- Passes the torque of a mower's gearmotor to a floating coupling disc.
- All positions run outward from the gearbox's front face, in mm.
- Motor shaft: 8 across, tip at 22. One flat, 3 from the centre, runs from 6 to the tip.
- Coupling disc: 20 across with a 9 bore, face at 19.8. A tongue 5 wide crosses it and points back to 16.4. It must slide sideways and needs a little end play.
- Four screw heads, 7 across on a 32 circle, reach out to 6. Stay within 25 across.
- 5 N m steady, 8 N m peak, both directions, up to 60 rpm.
- Closed, dry space; no access once assembled, so nothing may need tightening.
- Yearly need: 20,000.

With no access for a set screw, the bore itself has to hold the torque. It is 8.06 mm with a flat 3.03 mm from the centre, so the hub slides on and stops where the shaft's flat begins.

The flat is the hard-worked face. At 8 N m one half of it bears, about 2.65 mm wide over 13.5 mm, with a lever near 1.8 mm. That gives some 4,500 N and about 130 MPa on average. Plastic or soft aluminium would be pushed out of shape, so the hub is sintered steel.

The outside is 20 mm, matching the disc. A slot 5.1 mm wide and 3.4 mm deep takes the tongue with 0.1 mm of play and 0.3 mm at its end. The slot runs parallel to the flat, so it takes nothing from the flat's length.

Every surface lies along the pressing direction. Core rod and punches form flat and slot without cutting, which suits 20,000 a year. Oil in the pores helps the sliding tongue.

The model, in CadQuery:

```python
"""Coupling hub. Z points outward from the hub's inner end, which sits 6 mm out from the gearbox's front face."""

import math

import cadquery as cq

MOTOR_SHAFT_D = 8
MOTOR_FLAT = 3
COUPLING_D = 20
COUPLING_L = 13.5
TONGUE_W = 5
TONGUE_H = 3.4
COUPLING_PLAY = 0.1


def coupling_bore():
    r = MOTOR_SHAFT_D / 2 + 0.03
    flat = MOTOR_FLAT + 0.03
    y = math.sqrt(r**2 - flat**2)
    return (
        cq.Workplane("XY")
        .moveTo(flat, y)
        .threePointArc((-r, 0), (flat, -y))
        .close()
        .extrude(COUPLING_L)
    )


hub = (  # it slides onto the gearmotor's flatted shaft
    cq.Workplane("XY")
    .circle(COUPLING_D / 2)
    .extrude(COUPLING_L)
    .cut(coupling_bore())
    .faces(">Z")
    .workplane(origin=(0, 0, 0))
    .rect(TONGUE_W + COUPLING_PLAY, 2 * COUPLING_D)
    .cutBlind(-TONGUE_H)
)

result = hub
```
